Design the coil former for a 1.6 kVA transformer. Datum: middle of the core window, y in depth, z up.

- Core: centre limb 58 × 82 mm deep, entering from above. Windows run from x = 29 to 58 mm, 87 mm high.
- Two wedges 30 mm wide, tapering 1 in 50 from 0.8 mm at z = −15 mm, are driven up against the limb's front and rear.
- Coil: needs 80.2 mm between flanges and builds 24.5 mm in the window. Wire up to 1.8 mm.
- Terminals: 7.5 mm pitch, eight behind and four in front, from x = −26.25 mm. They seat at z = 61 mm with pegs 5.8 × 2.8 × 6 mm at y = ±44.75 mm, clip under an edge at y = ±47.5 mm, z = 52 mm, and rest a foot, half a pitch aside, at y = ±58 mm, z = 44.4 mm. Leads rise beneath them.

Stay within y = ±75 mm. The winding reaches 550 V against the earthed core, and 130 °C. We need 5,000 a year; no tool above €40,000.

The former insulates the winding from the core and carries both terminal rows, so I mould it in one piece from V0 glass-filled polyamide.

The bore is 58.3 × 83 mm at its waist and opens 0.5° each way, because the mould halves meet there. Below the waist, two seats tapered 1 in 50 match the wedges. The tube's wall is thinnest there, 1.4 mm.

Inside the window the former is 86.6 mm high, which leaves 0.2 mm at each end of the window and 81.5 mm for the coil. Flanges 115 mm wide clear the outer limbs by 0.5 mm a side.

Two slides draw the winding space fore and aft, so the tube and flanges taper that way. The 3 mm lead slots run out to the flange edge; the same slides form them, and leads can be laid in from outside.

Each rail stands 1 mm off the core and has 16 pockets, 6.1 × 2.7 mm, that grip the pegs. Ribs between the lead slots support the terminals' feet.

The part in build123d (millimetres):

```python
"""Bobbin."""

from math import radians, tan
from build123d import *

DRAFT = 0.5
SLOPE = tan(radians(DRAFT))
CORE_W = 174
STACK = 82
TONGUE = CORE_W / 3
WINDOW_H = CORE_W / 2
BORE_W, BORE_L = TONGUE + 0.3, STACK + 1  # EI bobbin bore at its waist
TUBE_W, TUBE_L, TUBE_R, ROOT_R = 63.4, 87.6, 2.5, 0.8
BOBBIN_H, COIL_H = WINDOW_H - 0.4, 81.5
FLANGE_W, FLANGE_L, FLANGE_R = 115, 149, 20
PITCH = 7.5
LEAD_SLOTS, LEAD_SLOT_W, LEAD_SLOT_ROOT = 10, 3, 45
RAIL_POCKETS, RAIL_BACK, RAIL_FRONT, RAIL_TOP, RAIL_H, RAIL_WALL = 16, 42, 47.5, 61, 9, 1.4
POCKET_W, POCKET_L = PITCH - RAIL_WALL, RAIL_FRONT - RAIL_BACK - 2 * RAIL_WALL
RAIL_L, RAIL_FOOT_L = RAIL_POCKETS * PITCH + RAIL_WALL, FLANGE_W - 1
POCKET_Y = (RAIL_BACK + RAIL_FRONT) / 2
RIBS, RIB_T = 13, 1.6
RIB_HEIGHTS = ((43, 11), (46, 6), (50, 2.5), (62, 0.4))  # y, height over the flange
WEDGE_W = 30
WEDGE_TAPER = 1 / 50


def drafted_outline(width, length, radius):
    """A rounded rectangle that narrows from y = 0 toward both ends."""
    x, y = width / 2 - SLOPE * length / 2, length / 2
    with BuildSketch() as outline:
        Polygon((width / 2, 0), (x, y), (-x, y), (-width / 2, 0), (-x, -y), (x, -y), align=None)
        fillet([v for v in outline.vertices() if abs(v.Y) > 1], radius)
    return outline.sketch


top, tip = BOBBIN_H / 2, FLANGE_L / 2
with BuildPart() as rib:
    for y, height in RIB_HEIGHTS:
        with BuildSketch(Plane.XZ.offset(-y)), Locations((0, top - 1)):
            Rectangle(RIB_T - 2 * SLOPE * (y - RAIL_BACK), height + 1, align=(Align.CENTER, Align.MIN))
    loft(ruled=True)
with BuildPart() as rail:
    with Locations((0, RAIL_BACK, top)):
        Box(RAIL_FOOT_L, TUBE_L / 2 - RAIL_BACK, RAIL_TOP - top, align=(Align.CENTER, Align.MIN, Align.MIN))
    with Locations((0, RAIL_BACK, RAIL_TOP)):
        Box(RAIL_L, RAIL_FRONT - RAIL_BACK, RAIL_H, align=(Align.CENTER, Align.MIN, Align.MAX))
    with BuildSketch(Plane.YZ):  # draft of the face toward the core
        Polygon((RAIL_BACK, top), (RAIL_BACK + SLOPE * (RAIL_TOP - top), RAIL_TOP), (RAIL_BACK, RAIL_TOP), align=None)
    extrude(amount=FLANGE_W, both=True, mode=Mode.SUBTRACT)
    with BuildSketch(Plane.XY.offset(RAIL_TOP)), Locations((0, POCKET_Y)), GridLocations(PITCH, 0, RAIL_POCKETS, 1):
        Rectangle(POCKET_W, POCKET_L)
    extrude(amount=RAIL_WALL - RAIL_H, taper=DRAFT, mode=Mode.SUBTRACT)
    with GridLocations(PITCH, 0, RIBS, 1):
        add(rib.part)
with BuildPart() as bobbin:
    # Flanges, thinner toward their tips
    root, edge, brim = COIL_H / 2, COIL_H / 2 + SLOPE * tip, top - SLOPE * (tip - TUBE_L / 2)
    with BuildSketch(Plane.YZ):
        Polygon((0, root), (tip, edge), (tip, brim), (TUBE_L / 2, top), (0, top), align=None)
        Polygon((0, -top), (tip, -top), (tip, -edge), (0, -root), align=None)
        mirror(about=Plane.YZ)
    extrude(amount=FLANGE_W, both=True)
    extrude(drafted_outline(FLANGE_W, FLANGE_L, FLANGE_R), BOBBIN_H, both=True, mode=Mode.INTERSECT)
    # Lead slots in the upper flange
    near, far = LEAD_SLOT_W / 2, LEAD_SLOT_W / 2 + SLOPE * (tip - LEAD_SLOT_ROOT)
    with BuildSketch():
        with GridLocations(PITCH, 0, LEAD_SLOTS, 1):
            Polygon((near, LEAD_SLOT_ROOT), (far, tip), (-far, tip), (-near, LEAD_SLOT_ROOT), align=None)
        mirror(about=Plane.XZ)
    extrude(amount=top, dir=(0, 0, 1), mode=Mode.SUBTRACT)
    # Tube and bore
    extrude(drafted_outline(TUBE_W, TUBE_L, TUBE_R), top, both=True)
    fillet([e for e in bobbin.edges(Select.NEW) if abs(e.center().Z) < edge], ROOT_R)
    with BuildSketch():
        Rectangle(BORE_W, BORE_L)
    extrude(amount=top, both=True, taper=-DRAFT, mode=Mode.SUBTRACT)
    # Seats of the wedges
    for depth in (0, top):
        with BuildSketch(Plane.XY.offset(-depth)):
            Rectangle(WEDGE_W + 1 + 2 * WEDGE_TAPER * depth, BORE_L + 2 * WEDGE_TAPER * depth)
    loft(mode=Mode.SUBTRACT)
    with PolarLocations(0, 2):
        add(rail.part)

result = bobbin.part
```
